The shoe of an exoskeleton's pilot stands in a heel cup whose outer walls are 120 mm apart, and this half of the binding holds the instep down while the leg swings, with up to 130 N. It is fixed to one wall by two 4 mm rivets, 28 mm above the foot plate and 12 mm apart along the foot, and carries a ratchet on one 4 mm rivet over the middle of the shoe, into which a 25 mm toothed strap runs from the other wall. The instep rises to about 80 mm above the plate, the pilot has no feeling in the foot, and four are needed a year.

The pull is small, but the pilot won't notice a pressure mark, so width and padding matter more than strength. I use a padded strip 52 mm wide and 5 mm thick, twice as wide as the toothed strap that pulls on it.

It is cut flat, about 160 mm long, and laid over a form. It rises along the wall, turns over the shoe on a 45 mm radius, and crosses with its underside 83 mm above the plate.

Two 4.2 mm holes, 12 mm from the lower end, take the wall's rivets. A third sits at the shoe's middle for the ratchet. Without a pad, the lower head of the ratchet's rivet, 9 mm wide and 1 mm high, lies bare under the strip and presses on the crest of the instep, where the pilot won't feel it. So I glue a pad of firm closed-cell foam, as wide as the strip, 60 mm long and 5 mm thick, to its underside once the ratchet is riveted on, with a 12 mm hole in which the head lies 4 mm clear of the shoe. The pad reaches down to 78 mm above the plate, so the toothed strap is let out until the strip lies about 2 mm higher, over the instep. Soft foam would go flat under 130 N, about 0.04 MPa on this pad, and let the head through.

The strip doesn't end there. It runs on for nearly 50 mm and curves down by 40°, so that the toothed strap coming from the other side lies on padding and not on the shoe.

CAD program (FreeCAD, mm):

```python
"""Instep strap."""

import math
import FreeCAD as App
import Part
from FreeCAD import Vector

RIVET_HOLE = 4.2
SHOE_W = 120
START, RISE, RADIUS, WIDTH, T = 16, 22, 45, 52, 5
RIVETS = 28  # the height of its rivets
BINDING_SPAN = 12
RATCHET_PAD = (60, 5, 12)  # foam under the ratchet: length, thickness, and the hole round the rivet's lower head

FLAT = SHOE_W - 2 * RADIUS
BEND_Z = START + RISE
TOP = BEND_Z + RADIUS  # underside of the strap's crossing


def arch(inner, outer, first, last):
    """A flat crossing between two bends, from the angle first on the right to the angle last on the left."""
    def point(x, radius, angle):
        a = math.radians(angle)
        return Vector(x + radius * math.cos(a), -WIDTH / 2, BEND_Z + radius * math.sin(a))

    def bend(x, radius, a, b):
        return Part.Arc(*(point(x, radius, angle) for angle in (a, (a + b) / 2, b))).toShape()

    right, left = FLAT / 2, -FLAT / 2
    edges = [
        bend(right, inner, first, 90),
        Part.LineSegment(point(right, inner, 90), point(left, inner, 90)).toShape(),
        bend(left, inner, 90, last),
        Part.LineSegment(point(left, inner, last), point(left, outer, last)).toShape(),
        bend(left, outer, last, 90),
        Part.LineSegment(point(left, outer, 90), point(right, outer, 90)).toShape(),
        bend(right, outer, 90, first),
        Part.LineSegment(point(right, outer, first), point(right, inner, first)).toShape(),
    ]
    return Part.Face(Part.Wire(edges)).extrude(Vector(0, WIDTH, 0))


def padded_strap():
    """The outer half of a binding, which carries the ratchet and ends free on the shoe."""
    wall = Part.makeBox(T, WIDTH, RISE, Vector(SHOE_W / 2, -WIDTH / 2, START))
    strap = wall.fuse(arch(RADIUS, RADIUS + T, 0, 90 + 40)).removeSplitter()
    holes = [
        Part.makeCylinder(RIVET_HOLE / 2, T + 0.2, Vector(SHOE_W / 2 - 0.1, y, RIVETS), Vector(1, 0, 0))
        for y in (-BINDING_SPAN / 2, BINDING_SPAN / 2)
    ]
    holes.append(Part.makeCylinder(RIVET_HOLE / 2, T + 0.2, Vector(0, 0, TOP - 0.1)))
    for hole in holes:
        strap = strap.cut(hole)
    return strap


def ratchet_pad():
    """The foam pad that is glued under a strap's crossing; it is drawn 1 into the strap, so that both are one solid."""
    length, thick, hole = RATCHET_PAD
    radius = RADIUS - thick
    bend = math.degrees((length - FLAT) / 2 / (radius + thick / 2))
    pad = arch(radius, RADIUS + 1, 90 - bend, 90 + bend)
    # keeps the rivet's head off the shoe
    return pad.cut(Part.makeCylinder(hole / 2, 4 * thick, Vector(0, 0, TOP - 3 * thick)))


strip = padded_strap()
pad = ratchet_pad()

result = pad.fuse(strip).removeSplitter()  # after the pad's hole, which ends at the strip
Part.show(result)
```
